This is the last gear of a floor-brush drive, and it carries the brush itself. Heights run from the gearbox lid's inner face toward the floor.

- Driving acetal pinion at 16.8 mm: 12 teeth, module 0.6, 20°, shift +0.25, height 0.3 to 4.9. A wheel 24.3 across on the same axis fills 4.9 to 8.6.
- Reduction 3.67 to 1, backlash 0.1.
- Bearings: a 6.2 hole through the lid, 1.8 thick, and an acetal bore from 8.9 to 18.9 that narrows from 8.1 to 7.9. The bore's mouth is chamfered to 8.7.
- A felt ring grips the shaft from 18.9 to 20.9.
- The elastic brush hub has a 5.7 square socket from 22.4 to 29.4. Beads on two opposite sides, at 25.8, stand 0.55 into it. The hub must push on and pull off by hand, at about 15 N.
- 127 rpm; 0.045 N m running, 0.2 N m at a jam.
- 120,000 a year.

Wheel, shaft and brush seat are one nylon moulding: a pressed joint would have to hold 0.2 N m, and nylon runs well against the acetal pinion and bearing.

The ratio gives 44 teeth. At a jam they carry 200 / 13.2 = 15 N. The inward shift and the backlash leave a tooth 1.05 thick at the root and 1.35 high, so one that takes it all at its tip sees 6 × 15 × 1.35 / (3.7 × 1.05²) = 30 MPa over the face of 3.7. Damp nylon yields at about 40 MPa, so the teeth hold.

Below the wheel the shaft is 9 across, which passes the neighbouring wheel by 0.15, and its end is the thrust shoulder. This overlaps the rim of the bore's chamfer by only 0.1 all round, or 2.8 mm², which takes the 15 N pull on the hub at 5 MPa. The shaft then drops to 7.9 and tapers by 0.6°, the same as the bore, so the play stays at 0.2. A 6 mm journal on the back runs in the lid.

The end is a 5.5 square, 6.6 long and chamfered so that the hub finds it. Two vee grooves, 0.5 deep, take the beads; slides in the mould form them. A core of 3.4 from the back keeps the thick shaft from sinking, and still leaves 0.8 of wall behind the grooves.

CAD program (CadQuery, mm):

```python
"""Brush gear. Wheel and output shaft in one; the square end carries the brush, whose beads click into its two grooves.

Z = 0 is the wheel's back, 0.3 from the lid's inner face, and Z points toward the floor: add 0.3 to get the brief's heights.
BRUSH_BEAD_Z, BRUSH_COLLAR_Z and BRUSH_SOCKET_Z are heights above the floor, which lies at Z = 33.1.
"""

from math import acos, cos, degrees, pi, radians, sin, tan
import cadquery as cq

WALL = 2
DRAFT, RIB_DRAFT = 1, 0.6
MODULE, PRESSURE_ANGLE, SHIFT, BACKLASH = 0.6, 20, 0.25, 0.1
FINAL = 44
FACE, STACK = 3.7, 8.3
GEAR_Z = WALL + 0.3
LID_T = 1.8
BRUSH_SQUARE = 5.5
BRUSH_BEAD_Z = 7.6
BRUSH_BEAD = 0.45
SIDE_CASE_Z = 22.5


def polar(r, angle):
    return r * cos(radians(angle)), r * sin(radians(angle))


def disc(d, z0, z1, draft=RIB_DRAFT):
    """A round boss or bore of diameter d at z0; it narrows by the draft toward z1."""
    height = abs(z1 - z0)
    top_r = d / 2 - height * tan(radians(draft))
    return cq.Workplane(obj=cq.Solid.makeCone(d / 2, top_r, height, cq.Vector(0, 0, z0), cq.Vector(0, 0, z1 - z0)))


def tip_r(teeth):
    return MODULE * (teeth / 2 + 1 - SHIFT)


def gear_outline(teeth):
    """Involute teeth, one of them on +X; wheels are shifted in."""
    pressure, tip = radians(PRESSURE_ANGLE), tip_r(teeth)
    base, root = MODULE * teeth / 2 * cos(pressure), tip - 2.25 * MODULE
    middle = (root + 2 * tip) / 3 - 0.1

    def half_tooth(r):
        roll = acos(min(base / r, 1))
        return degrees((pi / 2 - 2 * SHIFT * tan(pressure) - BACKLASH / MODULE) / teeth + tan(pressure) - pressure - tan(roll) + roll)

    outline = cq.Workplane("XY").moveTo(*polar(root, -half_tooth(root)))
    for k in range(teeth):
        at = 360 * k / teeth
        if k:
            outline = outline.lineTo(*polar(root, at - half_tooth(root)))
        outline = (
            outline.threePointArc(polar(middle, at - half_tooth(middle)), polar(tip, at - half_tooth(tip)))
            .lineTo(*polar(tip, at + half_tooth(tip)))
            .threePointArc(polar(middle, at + half_tooth(middle)), polar(root, at + half_tooth(root)))
        )
    return outline.close()


def gear_wheel(teeth, hub_d):
    """A toothed wheel with its web thinned from both faces."""
    rim = 2 * tip_r(teeth) - 6
    wheel = gear_outline(teeth).extrude(FACE)
    for z0, z1 in ((0, 1), (FACE, FACE - 1)):
        wheel = wheel.cut(disc(rim, z0, z1, 3).cut(disc(hub_d, z0, z1, -3)))
    return wheel


BRUSH_GEAR_TOP = SIDE_CASE_Z + GEAR_Z + STACK
BRUSH_COLLAR_Z, BRUSH_SOCKET_Z = 11, 4


def brush_grooves(depth):
    """The vee of a snap bead on each of two faces of the brush's square."""
    x, half = BRUSH_SQUARE / 2 + 0.1, (depth + 0.1) / tan(radians(25))
    return (
        cq.Workplane("XZ", origin=(0, 0, BRUSH_GEAR_TOP - BRUSH_BEAD_Z))
        .polyline([(x + 0.5, -half), (x, -half), (x - depth - 0.1, 0), (x, half), (x + 0.5, half)])
        .close()
        .extrude(BRUSH_SQUARE, both=True)
        .mirror("YZ", union=True)
    )


shoulder = BRUSH_GEAR_TOP - BRUSH_COLLAR_Z

square_end = (
    cq.Workplane("XY", origin=(0, 0, shoulder))
    .placeSketch(cq.Sketch().rect(BRUSH_SQUARE, BRUSH_SQUARE).vertices().fillet(0.8))
    .extrude(BRUSH_GEAR_TOP - BRUSH_SOCKET_Z - 0.4 - shoulder, taper=RIB_DRAFT)
    .faces(">Z")
    .edges()
    .chamfer(0.5)
    .cut(brush_grooves(BRUSH_BEAD + 0.05))
)

result = (
    gear_wheel(FINAL, 9)
    .union(disc(9, FACE, STACK))
    .union(disc(8, FACE, shoulder))
    .union(square_end)
    .union(disc(6, 0, -LID_T, DRAFT))
    .cut(disc(3.4, -LID_T, shoulder + 4))
)
```
